A room in the underside of a cast robot base holds the electronics that read the joints' positions. Please design what closes it from below and carries its contents, so that all of it comes down as one unit.

The room is 108 x 226 mm inside, with a flat rim 10 mm wide. Measured from its middle, the rim has M4 threads at x ±59, y ±33 and ±99, and at x 0, y ±118. A 0.5 mm gasket lies between.

Inside go a circuit board, 100 x 130 mm, on four M4 standoffs at 88 x 118 mm, and a battery, 98 x 34 mm, with two M4 screws 84 mm apart. Six 5 mm cables and one 8 mm cable leave downward through sealed glands, M12x1.5 and M16x1.5, 15 and 19 mm across flats. Dust and coolant mist get under the base. We build 1,000 a year.

A flat plate is enough, since nothing heavy hangs on it. I laser-cut it from 4 mm S235, tap it in a jig and zinc-plate it. The thickness comes from the threads: 4 mm gives the M12x1.5 glands 2.7 turns and the M4 screws nearly six. No nuts are then needed inside a room that nobody can reach into. All these threads go right through the plate, so the six M4 threads of standoffs and battery need sealant as well as those of the glands.

The plate is 130 x 248 mm and overlaps the rim by 1 mm all round. Ten 4.5 mm holes match the rim's threads.

Along the 226 mm the battery lies at one end and the board next to it, 2 mm away. That leaves 57 mm at the other end for the glands. Seven in one row would touch each other, so they stand in two staggered rows, 28 mm apart in each row, which leaves room for a spanner.

CAD program (OpenSCAD, mm):

```openscad
// Board cover. Closes the measuring board's room from below, and carries board, battery and glands,
// whose threads are sealed; it is let down through an opening in the plate on which the base stands.

$fn = 96;

CLEAR_M4 = 4.5;  // ISO 273
BOX = [108, 226];
BOX_R = 10;
BOX_WALL = 10;
BOX_COVER_T = 4;
BOX_SCREWS = concat(
    [for (x = [-59, 59], y = [-99, -33, 33, 99]) [x, y]],
    [[0, -118], [0, 118]]
);
GLANDS = [  // thread, places
    [12, [[-42, 70], [-28, 95], [-14, 70], [0, 95], [14, 70], [42, 70]]],
    [16, [[28, 95]]]
];
BOARD_AT = [0, -9];
BOARD_HOLES = [for (x = [-44, 44], y = [-59, 59]) [x, y]];
BATTERY_AT = [0, -93];
BATTERY_HOLES = [[-42, 0], [42, 0]];
FIXING_D = 4;  // holes for board and battery


module holes(points, d) {
    for (p = points)
        translate(p) circle(d = d);
}

// The outline of the measuring board's room.
module box_outline(grow) {
    offset(r = BOX_R + grow)
        square(BOX - 2 * [BOX_R, BOX_R], center = true);
}

module box_plate() {
    difference() {
        box_outline(BOX_WALL + 1);
        holes(BOX_SCREWS, CLEAR_M4);
    }
}

module cover() {
    linear_extrude(height = BOX_COVER_T)
        difference() {
            box_plate();
            translate(BOARD_AT) holes(BOARD_HOLES, FIXING_D);
            translate(BATTERY_AT) holes(BATTERY_HOLES, FIXING_D);
            for (gland = GLANDS)
                holes(gland[1], gland[0]);
        }
}

cover();
```
